The outer arm of an indoor robot needs a cover over its motors and belts that a fitter can lift off up the cable conduit without unplugging anything; 600 are needed a year, from a tool without moving cores. From the elbow axis and the seam, the frame's edge is two 60.5 mm radii round x −7 and 200, with an inner lip of 57 mm radius, 6 mm high; the tallest motor, 40 mm square at (86, 24), reaches 120 mm. A panel of 139 x 66 mm passes x 14 at 149 mm and falls 8° forward, from 25 mm behind that point to 114 mm ahead, with M3 threads 6.5 mm below it at −18, 47 and 107, ±28 along the slope, and its edge notched 5.8 mm clear of each; at x 200 a 16 mm shaft moves up and down, and its 31 mm collar sinks to 94 mm.

The tool allows one straight pull, so everything is shaped along the vertical. The walls lean in from the rim upward, and the window, bosses and holes all open the same way. ABS at 2.8 mm makes a light shell, with 0.7 mm of play round the foot of the frame's lip and 0.5 mm at its top, where the wall has leaned in.

The window follows the panel's edge with a 0.8 mm gap, so the cover passes over the panel and all that is plugged into it. Six ears reach into notches of the panel. Their bosses go down 3.7 mm below the wall and rest on the threaded deck, so the screws don't bend the shell.

The screws stand 8° off the pull, which shifts them by 6.5 × tan 8° = 0.9 mm along a hole. The holes are 4.6 mm wide for that reason.

Over the shaft a cone rises with a 35 mm mouth. The collar enters it with 2 mm all round.

CAD program (CadQuery, mm):

```python
"""Cover. Heights are from the robot's table, 212 mm below the seam; x is from the elbow axis."""

import math
import cadquery as cq

OUTER_LINK = 200
SEAM_Z = 212
COVER_WALL = 2.8
COVER_RINGS = [(-67.5, 212, 260.5, 212, 60.5), (-66.5, 240, 259.8, 236, 59.7), (-64.5, 268, 258, 256, 58.4), (-61.5, 278, 257, 263, 57.8),
               (-56.5, 287, 255.5, 270, 57.2), (-53, 305, 251, 285, 55.3), (-49.5, 330, 241, 303, 52.5), (-46.5, 349, 227, 317, 50),
               (-43, 359, 212, 327, 47), (-37.5, 364.5, 195, 333, 43), (-32, 366.7, 179, 337, 39)]
CROWN_X, CROWN_R = (-26, 162), 34.5
PANEL_X, PANEL_Z, PANEL_TILT = 14, 361, 8
CONE_R, CONE_STEP_R, CONE_STEP_Z, CONE_TOP_Z, CONE_BORE = 21.3, 20, 353, 363, 35
COVER_BOSS_D, COVER_BOSS_H, COVER_HOLE = 8.5, 3.7, 4.6
PANEL_ENDS = (-25, 114)
PANEL_W = 66
PANEL_R = 3
PANEL_GAP = 0.8
COVER_SCREWS, EAR_D = [(x, y) for x in (-18, 47, 107) for y in (-28, 28)], 10  # the panel is notched round the cover's six ears

QUILL = (OUTER_LINK, 0)
PANEL = cq.Location((PANEL_X, 0, PANEL_Z), (0, 1, 0), PANEL_TILT)
DECK_DROP = COVER_WALL + COVER_BOSS_H  # from the panel down to the threaded deck


def lean(height, angle):
    return height * math.tan(math.radians(angle))


def panel_height(x):
    return PANEL_Z - lean(x - PANEL_X, PANEL_TILT)


def cover_rings(wall, count=36):
    """Rings at even steps on curves that never overshoot the named ones, moved in by the wall."""
    rows = COVER_RINGS + [(CROWN_X[0], panel_height(CROWN_X[0]), CROWN_X[1], panel_height(CROWN_X[1]), CROWN_R)]
    steps = [math.dist(a, b) ** 0.8 for a, b in zip(rows, rows[1:])]
    rates = [[(v - u) / h for u, v in zip(a, b)] for a, b, h in zip(rows, rows[1:], steps)]
    slopes = [rates[0], *([2 * p * q / (p + q) if p * q > 0 else 0 for p, q in zip(a, b)] for a, b in zip(rates, rates[1:])), rates[-1]]
    rings = []
    for i in range(count):
        s, k = i * sum(steps) / (count - 1), 0
        while k < len(steps) - 1 and s > steps[k]:
            s, k = s - steps[k], k + 1
        t, h = s / steps[k], steps[k]
        rings.append([(1 + 2 * t) * (1 - t) ** 2 * a + t * (1 - t) ** 2 * h * p + t * t * (3 - 2 * t) * b + t * t * (t - 1) * h * q
                      for a, b, p, q in zip(rows[k], rows[k + 1], slopes[k], slopes[k + 1])])
    if not wall:
        return rings
    inner = []
    for k, (xr, zr, xf, zf, w) in enumerate(rings):
        dxr, dzr, dxf, dzf, dw = (b - a for a, b in zip(rings[max(k - 1, 0)], rings[min(k + 1, count - 1)]))
        rear, front = math.atan2(dxr, dzr), math.atan2(-dxf, dzf)
        side = math.atan2(-dw, (dzr + dzf + lean(dxr + dxf, PANEL_TILT) * k / count) / 2)
        inner.append([xr + wall * math.cos(rear), zr - wall * math.sin(rear), xf - wall * math.cos(front), zf - wall * math.sin(front), w - wall * math.cos(side)])
    inner[0][1] = inner[0][3] = SEAM_Z - 1
    inner[-1][1], inner[-1][3] = (panel_height(x) - wall / math.cos(math.radians(PANEL_TILT)) for x in inner[-1][0:3:2])
    return inner


def cover_ring(xr, zr, xf, zf, w):
    plane = cq.Plane(origin=(xr, 0, zr), xDir=(xf - xr, 0, zf - zr), normal=(zr - zf, 0, xf - xr))
    length = math.hypot(xf - xr, zf - zr)
    return (
        cq.Workplane(plane)
        .moveTo(w, w)
        .threePointArc((0, 0), (w, -w))
        .lineTo(length - w, -w)
        .threePointArc((length, 0), (length - w, w))
        .close()
        .val()
    )


def cover_body(wall=0.0):
    """The outside of the cover, or with a wall the room in it."""
    foot_z, foot_r = 300, CONE_R + lean(CONE_STEP_Z - 300, 1.5)
    if wall:
        cone = [(foot_r - wall, foot_z), (CONE_R - wall, CONE_STEP_Z - wall), (CONE_BORE / 2 + 0.2, CONE_STEP_Z - 1), (CONE_BORE / 2, CONE_TOP_Z)]
    else:
        cone = [(foot_r, foot_z), (CONE_R, CONE_STEP_Z), (CONE_STEP_R + 0.2, CONE_STEP_Z), (CONE_STEP_R, CONE_TOP_Z)]
    turned = (
        cq.Workplane("XZ", origin=(*QUILL, 0))
        .polyline([(0, foot_z), *cone, (0, CONE_TOP_Z)])
        .close()
        .revolve(360, (0, 0, 0), (0, 1, 0))
    )

    def at_root(edge):
        points = [edge.positionAt(t) for t in (0, 0.3, 0.6)]
        return edge.geomType() != "LINE" and all(
            abs(math.dist((p.x, p.y), QUILL) - (CONE_R + 0.7 - wall)) < 0.7 and p.z < CONE_STEP_Z - 8 for p in points
        )

    shell = cq.Solid.makeLoft([cover_ring(*ring) for ring in cover_rings(wall)])
    return cq.Workplane(obj=shell).union(turned).edges().filter(at_root).fillet(4 + wall)


def panel_outline(gap=0.0, slope=0.0):
    """The panel's edge, or with a gap and seen from above the cover's window, which passes over the panel and all on it."""
    k, w, ear = math.cos(math.radians(slope)), PANEL_W / 2 + gap, EAR_D / 2 + PANEL_GAP - gap
    (rear, front), (first, middle, last), y = (k * x for x in PANEL_ENDS), (k * x for x, _ in COVER_SCREWS[::2]), COVER_SCREWS[1][1] - ear
    side = [(rear - gap, y), (first + ear, y), (first + ear, w), (middle - ear, w), (middle - ear, y), (middle + ear, y), (middle + ear, w), (last - ear, w), (last - ear, y), (front + gap, y)]
    corners = [(x, -y) for x, y in side] + side[::-1]
    outline = cq.Wire.makePolygon([cq.Vector(x, y, 0) for x, y in corners], close=True)
    notches = [v for v in outline.Vertices() if abs(v.Y) < w - 1 and rear < v.X < front]
    outline = outline.fillet2D(ear - 1, notches)
    others = [v for v in outline.Vertices() if abs(v.Y) > w - 0.01 or not rear + 0.01 < v.X < front - 0.01]
    return outline.fillet2D(PANEL_R + gap, others)


def under_panel(drop):
    return cq.Solid.makeBox(400, 200, 60, cq.Vector(-150, -100, -60 - drop)).moved(PANEL)


def cover_screws():
    return [(PANEL * cq.Location((x, y, -DECK_DROP / 2))).toTuple()[0] for x, y in COVER_SCREWS]


def screw_cones(low_r, high_r):
    """An upright cone at each of the cover's screws."""
    return cq.Compound.makeCompound(
        [cq.Solid.makeCone(low_r, high_r, 16, cq.Vector(x, y, z - 8)) for x, y, z in cover_screws()]
    )


def cover_bosses():
    return (
        cq.Workplane(obj=screw_cones(COVER_BOSS_D / 2 - 0.2, COVER_BOSS_D / 2 + 0.2))
        .intersect(under_panel(COVER_WALL / 2))
        .cut(under_panel(DECK_DROP))
    )


def cover_openings():
    # the window has its true size at z = 350 and narrows upwards by 0.6 degrees
    window = cq.Solid.makeLoft(
        [
            panel_outline(PANEL_GAP + lean(350 - z, 0.6), PANEL_TILT).moved(cq.Location((PANEL_X, 0, z)))
            for z in (335, 370)
        ],
        True,
    )
    return (
        cq.Workplane(obj=window)
        .union(screw_cones(COVER_HOLE / 2 + 0.15, COVER_HOLE / 2 - 0.15))
        .intersect(under_panel(0))
    )


result = (
    cover_body()
    .cut(cover_body(COVER_WALL))
    .union(cover_bosses())
    .cut(cover_openings())
)
```
